The driving camera of a firefighting robot stands on a mast, in falling spray and sometimes under debris. Design the roof and side walls of its housing.

- The housing stands on a flat base plate, 142 mm long, 108.4 mm wide and 3 mm thick, which must drop out downward for service.
- Separate front and rear walls are welded in, flush with the ends.
- The camera's axis runs lengthwise, 60 mm above the base plate's underside. Its fixing nut needs a radius of 33 mm around that axis.
- Water must run off the top edges.
- The complete housing with camera weighs about 1 kg and is shaken with up to 5 g.
- 100 housings a year.

Roof and sides are one strip of 1.52 mm steel, folded into a channel that is open below. This leaves no seam along the top, where the spray lands.

The channel is 142 mm long, like the base plate, and 112 mm wide. Inside, that leaves 0.3 mm on each side of the plate, so it drops out freely. At 110 mm high, there is about 15 mm between the camera's nut and the roof.

Four bends of 45 degrees put a slope along each upper edge, 26 mm wide and high, which sheds water. The lower bends are made first. The strip is laser cut and tumbled, then powder coated once the end walls are welded in, so that the seams are covered as well.

The part in CadQuery (millimetres):

```python
"""Camera hood."""

import math
import cadquery as cq

SKIN = 1.52
HOOD_L = 142
HOOD_W = 112
HOOD_H = 110
HOOD_CHAMFER = 26


def hood_line(inset, low):
    half, top, cut = HOOD_W / 2 - inset, HOOD_H - inset, HOOD_CHAMFER - inset * (2 - math.sqrt(2))
    return [(half, low), (half, top - cut), (half - cut, top), (cut - half, top), (-half, top - cut), (-half, low)]


def hood_block(inset, radius):
    """The solid under the hood line, with its four bends rounded."""
    return (
        cq.Workplane("YZ", origin=(-HOOD_L / 2, 0, 0))
        .polyline(hood_line(inset, 0))
        .close()
        .extrude(HOOD_L)
        .edges("|X and (not <Z)")
        .fillet(radius)
    )


hood = hood_block(0, 2 * SKIN).cut(hood_block(SKIN, SKIN))

result = hood
```
